Small landing wheels turn on fixed shoulder screws, each held at one end only. Between a wheel's inner bearing and its aluminium support we need a distance piece.

Starting at the bearing's side face, the support's face is 14.5 mm away. The bearing's inner ring has a 12 mm bore and is 18.4 mm across; everything outside that turns. The wheel's side is flush with the bearing, but nuts on a 64 mm circle stand 6.2 mm proud of it, and the ends of their screws 9 mm. The screw's 12 mm shoulder passes through and ends 0.5 mm short of the support, so the whole clamping force, about 10 kN, goes through your part. The support's face is at least 38 mm across, with an M10 thread in the middle.

One wheel may have to carry 1,000 N, 32.5 mm from the support. The wheels run through puddles. Eight pieces a year.

Each end meets a different neighbour, so the collar has two diameters. At the bearing it is 17 mm across and touches only the inner ring. After 8 mm it widens to a 26 mm foot, 6.5 mm thick, that spreads the force on the aluminium.

With 0.5 mm chamfers the narrow end has about 64 mm² of contact, so 10 kN presses it with 156 MPa. Steel carries that; soft aluminium would be marked. The foot has about 350 mm², only 28 MPa on the support. The wheel's 32.5 N m adds to this on one side, but the foot stays closed all round.

The bore is 12.2 mm, free on the shoulder. The length is 14.5 mm, so the collar clamps before the shoulder can touch. I turn it from 303 stainless bar, which cuts easily and stands the water, then part it off and face it so that both ends are square.

The model, in OpenSCAD:

```openscad
// Axle collar. z = 0 is the wheel's middle: the bearing's side face lies at z = -18, the support's face at z = -32.5.

$fn = 96;

HALF_WIDTH = 18;
SHOULDER = 50;
COLLAR_FOOT = HALF_WIDTH - SHOULDER - 0.5;  // the axle clamps collar and inner rings before its shoulder seats
COLLAR_PROFILE = [  // (diameter, z)
    [12.2, COLLAR_FOOT], [26, COLLAR_FOOT], [26, -26],
    [17, -26], [17, -HALF_WIDTH], [12.2, -HALF_WIDTH]
];
edge = 0.5;

function unit(v) = v / norm(v);

// A lathe profile as (radius, z), its square outside corners chamfered.
function broken(profile, edge) =
    let (points = [for (p = profile) [p[0] / 2, p[1]]], n = len(points))
    [for (i = [0 : n - 1])
        let (
            b = points[i],
            to_a = unit(points[(i + n - 1) % n] - b),
            to_c = unit(points[(i + 1) % n] - b)
        )
        each (cross(to_c, to_a) > 0.9 ? [b + to_a * edge, b + to_c * edge] : [b])
    ];

module turn(profile, edge) {
    rotate_extrude()
        polygon(broken(profile, edge));
}

turn(COLLAR_PROFILE, edge);
```
